This is the left upright of a hall bench. It carries the seat and anchors the tall back. Heights are from the bench floor, depths from the rear edge.

1. A moulding lies on its top at 389 mm, with cam bolts at depths 34 and 388 mm and dowels at 66 and 356 mm.
2. A stile covers its front edge at 422 mm, with bolts at heights 66.5 and 322.5 mm and dowels at 98.5 and 290.5 mm.
3. The floor has dowels at depths 34 and 388 mm, and screws at 83 and 339 mm.
4. Two steel plates lie on its inner face, centred at depths 11 and 81 mm, with holes at heights 328, 346 and 364 mm.
5. A back sheet is screwed on at heights 98.5 and 290.5 mm.
6. It bears 1,100 N down, and a 2,000 N upward pull from the front plate.
7. The outer face shows in the hall.

Quantity: 20,000 yearly.

Weight is no problem: 1,100 N on an edge of 422 × 18 mm is 0.14 MPa. The 18 mm thickness comes from the fittings. A 15 mm cam bore, 14 mm deep, leaves 4 mm of sound board under the outer face.

The part is a rectangle of MDF, 422 × 389 mm, sawn, bored and varnished. Four cam bores open on the inner face, 34 mm from the edge they serve: two draw in the stile, two the moulding. Dowel holes in the front, top and bottom edges take the shear.

The steel plates get six 2.5 mm pilots, 12.5 mm deep. The front plate's 2,000 N spreads over three screws, about 670 N each, which needs a test. The outer face has no holes at all.

The model, in FreeCAD:

```python
"""Left end, lying on its outer face. The origin is the board's middle, 194.5 mm above the bench floor and 211 mm from the rear edge; x points to the rear, y up and z to the inner face."""

import FreeCAD as App
import Part
from FreeCAD import Vector

BOARD = 18
SLAB = 15
BENCH_DEPTH, UPPER_DEPTH = 440, 110
SEAT_TOP = 522
GLIDE_H = 5
PLINTH_H = 65
COVE_H = 33
END_DEPTH, SIDE_DEPTH = BENCH_DEPTH - BOARD, UPPER_DEPTH - BOARD
PLINTH_TOP = GLIDE_H + PLINTH_H
FLOOR_TOP, SEAT_UNDER = PLINTH_TOP + SLAB, SEAT_TOP - SLAB
END_TOP = SEAT_UNDER - COVE_H
END_H = END_TOP - FLOOR_TOP
END_Z = FLOOR_TOP + END_H / 2
CAM_D = 15
CAM_H = 13.5
CAM_REACH = 34
DOWEL_D = 8
EDGE_DEPTH = 19
GRID = 32
TIP_ROOM = 0.5
CAM_DEPTH = CAM_H + TIP_ROOM
PILOT = 3
SMALL_PILOT = 2.5
LONG = 45
PAN_SHORT = 15
PAN_LONG = 25
STRIP_T = 3
PLATE_HOLES = (-90, -72, -54, 54, 72, 90)
PLATE_Z = END_TOP + 29
PLATE_SPREAD = 35


def around(middle, *steps):
    return [middle + way * step for step in steps for way in (-1, 1)]


def holes(points, diameter, depth, direction):
    return [Part.makeCylinder(diameter / 2, depth, Vector(*point), direction) for point in points]


POST_CAM_Y = -SIDE_DEPTH / 2
PLATES_Y = around(POST_CAM_Y, PLATE_SPREAD)

length = END_DEPTH
width = END_H
thickness = BOARD

board = Part.makeBox(length, width, thickness, Vector(-length / 2, -width / 2, -thickness / 2))

# cams and plate screws, on the inner face
cam_x = length / 2 - CAM_REACH
cams = [(-cam_x, y) for y in around(0, 4 * GRID)] + [(x, width / 2 - CAM_REACH) for x in around(0, cam_x)]
plate_screws = [(length / 2 + y, PLATE_Z + z - END_Z) for y in PLATES_Y for z in PLATE_HOLES if z < 0]

down = Vector(0, 0, -1)
drills = holes([(x, y, thickness / 2) for x, y in cams], CAM_D, CAM_DEPTH, down)
drills += holes(
    [(x, y, thickness / 2) for x, y in plate_screws], SMALL_PILOT, PAN_SHORT - STRIP_T + TIP_ROOM, down
)

# front edge, against the bench stile: cam pins and dowels
inward = Vector(1, 0, 0)
drills += holes([(-length / 2, y, 0) for y in around(0, 4 * GRID)], DOWEL_D, CAM_REACH, inward)
drills += holes([(-length / 2, y, 0) for y in around(0, 3 * GRID)], DOWEL_D, EDGE_DEPTH, inward)

# top edge, under the moulding: cam pins and dowels
inward = Vector(0, -1, 0)
drills += holes([(x, width / 2, 0) for x in around(0, cam_x)], DOWEL_D, CAM_REACH, inward)
drills += holes([(x, width / 2, 0) for x in around(0, cam_x - GRID)], DOWEL_D, EDGE_DEPTH, inward)

# bottom edge, on the floor: dowels and long screws
inward = Vector(0, 1, 0)
drills += holes([(x, -width / 2, 0) for x in around(0, cam_x)], DOWEL_D, EDGE_DEPTH, inward)
drills += holes([(x, -width / 2, 0) for x in around(0, 4 * GRID)], PILOT, LONG - SLAB, inward)

# rear edge: screws of the back
inward = Vector(-1, 0, 0)
drills += holes([(length / 2, y, 0) for y in around(0, 3 * GRID)], SMALL_PILOT, PAN_LONG - 1, inward)

for drill in drills:
    board = board.cut(drill)

result = board
Part.show(result)
```
